- Two per cutting tractor, 2,000 a year. It holds a small steel wheel under the rear, swivels freely all round and follows the machine.
- Datum: the swivel axis, upright, and the plate on which the wheel rolls.
- Above: a steel stem whose 14 mm shoulder faces down at 42 mm height, with a 7.9 mm spigot reaching 2 mm lower.
- Wheel: 36 mm across, 12 mm wide, 14 mm over its hub; axis 18 mm high and 12 mm behind the swivel axis.
- Wheel pin: 8 mm, with 19.6 mm between head and clip.
- Room: below 44 mm, above 5 mm, within 32 mm of the swivel axis.
- Load: 100 N upright, and a sideways shove of 100 N at the pin, which one leg may have to take.
- Hot scale, sparks, rain.

Two legs and a bridge make a simple folded part, so I cut a flat blank from 2 mm S235 and fold both legs down over a mandrel. At this number a laser and a press brake do without a stamping tool. Mild steel folds tightly and welds to the stem, and the pair is zinc-plated afterwards.

The legs stand 15 mm apart inside, which gives the 14 mm hub 0.5 mm on each side. Outside they measure 19 mm, which fits the pin's 19.6 mm. The bridge's underside is at 40 mm, 4 mm above the wheel.

A sideways shove on one leg bends the bridge most: 100 N × 23 mm = 2.3 N m. The bridge is 31 mm wide, but the 8 mm stem hole leaves 23 mm of it, so the stress is about 150 MPa, under the 235 MPa at which S235 yields. Down the leg the bending falls off, so it tapers to the pin and ends 10 mm above the plate, clear of scale.

The 8 mm stem hole is drilled after folding, so that it sits true to the legs.

The model, in build123d:

```python
"""Caster fork."""

from typing import NamedTuple
from build123d import *

Y = Vector(0, 1, 0)
Z = Vector(0, 0, 1)
PITCH = {3: 0.5, 4: 0.7, 5: 0.8, 6: 1, 8: 1.25, 10: 1.5, 12: 1.75}  # ISO 261, coarse


class Drilling(NamedTuple):
    """A hole from its mouth. depth: at full diameter; tap: depth of thread; sink: diameter of the countersink; pitch: of a fine thread."""

    at: tuple
    along: Vector
    d: float
    depth: float
    tap: float = 0
    sink: float = 0
    ream: bool = False
    flat: bool = False
    pitch: float = 0


CASTER_SEAT_Z = 45
CASTER_TRAIL = 12
CASTER_D = 36
CASTER_FORK_T, CASTER_FORK_GAP, CASTER_FORK_TOP = 2, 15, CASTER_SEAT_Z - 3
CASTER_HALF = CASTER_FORK_GAP / 2 + CASTER_FORK_T
CASTER_STEM_HOLE = Drilling((0, 0, CASTER_FORK_TOP), -Z, 8, 3)


def outline(points, plane=Plane.XY):
    return plane * Face(Wire.make_polygon([Vector(*p) for p in points]))


def side_view(points):
    """An outline in x and z."""
    return outline(points, Plane.XZ)


def turn(profile, at=(0, 0, 0), along=Z, mode=Mode.ADD):
    """Revolves an outline (diameter, z) about the line through at."""
    points = [(d / 2, z) for d, z in profile]
    points = [(0, points[0][1])] * (points[0][0] > 0) + points + [(0, points[-1][1])] * (points[-1][0] > 0)
    frame = Plane(origin=at, z_dir=along)
    section = Face(Wire.make_polygon([frame.origin + frame.x_dir * r + frame.z_dir * z for r, z in points]))
    revolve(section, Axis(frame.origin, frame.z_dir), mode=mode)


def cut(profile, at=(0, 0, 0), along=Z):
    turn(profile, at, along, Mode.SUBTRACT)


def drill(holes):
    for hole in holes:
        core = hole.d - (hole.pitch or PITCH[hole.d]) if hole.tap else hole.d
        profile = [(hole.sink, -1), (hole.sink, 0), (hole.d, (hole.sink - hole.d) / 2)] if hole.sink else [(hole.d, -1.5)]
        profile += [(hole.d, hole.tap), (core, hole.tap)] if hole.tap else []
        depth = hole.depth + 0.6 * hole.ream  # the drill goes ahead of the reamer
        cut(profile + [(core, depth), (0, depth + (0 if hole.flat else 0.3 * core))], hole.at, hole.along)


def caster_leg():
    """A fork leg in side view, from the start of its bend down to the wheel's pin."""
    shoulder = CASTER_FORK_TOP - 2 * CASTER_FORK_T
    return [(11, shoulder), (11, shoulder - 4), (-CASTER_TRAIL + 5, CASTER_D / 2 - 8), (-CASTER_TRAIL - 5, CASTER_D / 2 - 8), (-CASTER_TRAIL - 8, CASTER_D / 2 - 4), (-CASTER_TRAIL - 8, shoulder)]


leg = caster_leg()
with BuildPart() as fork:
    with BuildSketch(Plane.YZ.offset(leg[-1][0])):
        RectangleRounded(2 * CASTER_HALF, 2 * CASTER_FORK_TOP, 2 * CASTER_FORK_T)
        RectangleRounded(CASTER_FORK_GAP, 2 * (CASTER_FORK_TOP - CASTER_FORK_T), CASTER_FORK_T, mode=Mode.SUBTRACT)
    extrude(amount=leg[0][0] - leg[-1][0])
    extrude(side_view([*leg, (leg[-1][0], 50), (leg[0][0], 50)]), 20, both=True, mode=Mode.INTERSECT)
    drill([CASTER_STEM_HOLE, Drilling((-CASTER_TRAIL, -CASTER_HALF, CASTER_D / 2), Y, 8.2, 2 * CASTER_HALF + 1)])

result = fork.part
```
